In a microscope's focus drive, one gear is held by friction. It stands still during fine focusing and slips when the coarse knob is turned or a stop is reached.

- It runs on a fixed brass journal, 16.96 mm in diameter and 8.2 mm long, that ends in a flange 19.6 mm across.
- A keyed brass washer, 29 mm outside and 1 mm thick, shares the journal and presses the gear against the flange with 90 N.
- It meshes with a steel pinion of 11 teeth, module 0.4, 20 degrees, profile shift +0.35, whose axis is 13.2 mm away. The pinion's teeth reach 5.8 mm from the flange face toward the washer.
- Stage load to hold: 10 N x 4 mm = 40 N mm.
- Tooth force: 15 N as set, an estimated 31 N with the brake fully tightened.
- Greased, 5 to 40 °C.
- Quantity: 4,000 a year.

The 13.2 mm centre distance at module 0.4 makes 66 teeth in all, so this gear has 55. Its profile shift of -0.35 balances the pinion's and keeps that distance.

The gear is also the brake disc. Its end faces rub on rings from the 17 mm bore out to 20.5 mm at the washer and 19.6 mm at the flange, with mean radii of 9.4 and 9.15 mm. At friction 0.1 they hold 90 x 0.1 x 18.55 = 167 N mm, four times the stage load. A plain step 0.5 mm long forms the washer's ring and keeps the tooth ends off the washer.

The gear is 7 mm long, which nearly fills the journal beside the washer and gives a 5.8 mm wide mesh. With a form factor of 0.3, 31 N causes 31/(5.8 x 0.4 x 0.3) = 45 MPa, modest for steel. Free-cutting steel is turned, reamed and hobbed, then blackened. The bore has 0.04 mm of play, and 1.9 mm of metal remains under the teeth.

The model, in CadQuery:

```python
"""Brake gear."""

from math import acos, cos, degrees, pi, radians, sin, tan
import cadquery as cq

BACKLASH = 0.05
FINE_MODULE = 0.4
FINE_LARGE = 55
FINE_SHIFT = 0.35
BRAKE_D = 17


def polar(r, angle):
    return (r * cos(radians(angle)), r * sin(radians(angle)))


def slope(angle):
    return tan(radians(angle))


def teeth(module, count, z0, z1, shift=0):
    """Involute teeth of 20 degrees, the first on +x."""
    pitch = module * count / 2
    base, tip, root = pitch * cos(radians(20)), pitch + module * (1 + shift), pitch - module * (1.25 - shift)
    middle = (root + tip) / 2
    involute = lambda r: tan(acos(min(1, base / r))) - acos(min(1, base / r))
    half = lambda r: degrees((module * (pi / 2 + 2 * shift * slope(20)) - BACKLASH) / (2 * pitch) + involute(pitch) - involute(r))

    profile = cq.Workplane("XY", origin=(0, 0, z0)).moveTo(*polar(root, -half(root)))
    for k in range(count):
        turn = 360 * k / count
        if k:
            profile = profile.lineTo(*polar(root, turn - half(root)))
        profile = (
            profile
            .threePointArc(polar(middle, turn - half(middle)), polar(tip, turn - half(tip)))
            .lineTo(*polar(tip, turn + half(tip)))
            .threePointArc(polar(middle, turn + half(middle)), polar(root, turn + half(root)))
        )
    return profile.close().extrude(z1 - z0)


BRAKE_TEETH = (0.5, 7)

gear = (
    cq.Workplane("XY")
    .circle(20.5 / 2)
    .extrude(BRAKE_TEETH[0])
    .union(teeth(FINE_MODULE, FINE_LARGE, *BRAKE_TEETH, -FINE_SHIFT))
    .faces("<Z")
    .workplane(origin=(0, 0, 0))
    .hole(BRAKE_D)
)

result = gear
```
